Keep coolant and dust out of a force sensor, at the gap between its fixed housing and its moving flange. The housing's bore is 66 mm, with a groove 69 mm in diameter and 2.5 mm wide. The flange is a plain steel cylinder of 64 mm, concentric with it.

In use the flange shifts by up to 0.085 mm sideways and 0.06 mm axially, and tilts by up to 0.26° about a point 8.5 mm below the groove. Any force that the seal puts on it is a measuring error, so it has to be as soft as the job allows. Air pressure is equal on both sides. The seal goes into the groove by hand before the flange is lowered through it. 1,000 a year.

The flange moves only by about a tenth of a millimetre, so what matters is low force. A solid ring squeezed across the gap would be stiff. This one has a foot that sits in the groove and a thin lip that reaches the flange.

It is soft silicone, compression moulded. The top is flat from back to lip, so the mould parts there and the ring comes out without an undercut.

The foot is 1.4 mm wide and 2.3 mm high, in a groove 1.5 mm deep and 2.5 mm wide. The lip is 1.6 mm long and thins from 0.8 to 0.5 mm at its tip. Free, the ring measures 69.5 mm outside and 63.5 mm inside, so the groove pushes the whole ring inward by 0.25 mm, and the lip then overlaps the flange by 0.5 mm. It takes this up by bending down as the flange is lowered through it. The overlap is more than the 0.085 mm of sideways travel and the 0.05 mm or so from tilt together, so the lip keeps touching on the far side.

The part in CadQuery (millimetres):

```python
"""Gap seal."""

import cadquery as cq

FLANGE_D = 64
SEAL_GROOVE_D = 69
SEAL_H = 2.3
SEAL_FOOT = 1.4
SEAL_LIP_ROOT = 0.8
SEAL_LIP_TIP = 0.5
SEAL_PRESS = 0.25  # drawn into the flange and into the groove's floor: 17 % of its width in all

outer, tip = SEAL_GROOVE_D / 2 + SEAL_PRESS, FLANGE_D / 2 - SEAL_PRESS
result = (
    cq.Workplane("XZ")
    .polyline([
        (outer - SEAL_FOOT, 0),
        (outer, 0),
        (outer, SEAL_H),
        (tip, SEAL_H),
        (tip, SEAL_H - SEAL_LIP_TIP),
        (outer - SEAL_FOOT, SEAL_H - SEAL_LIP_ROOT),
    ])
    .close()
    .revolve(360, (0, 0, 0), (0, 1, 0))
)
```
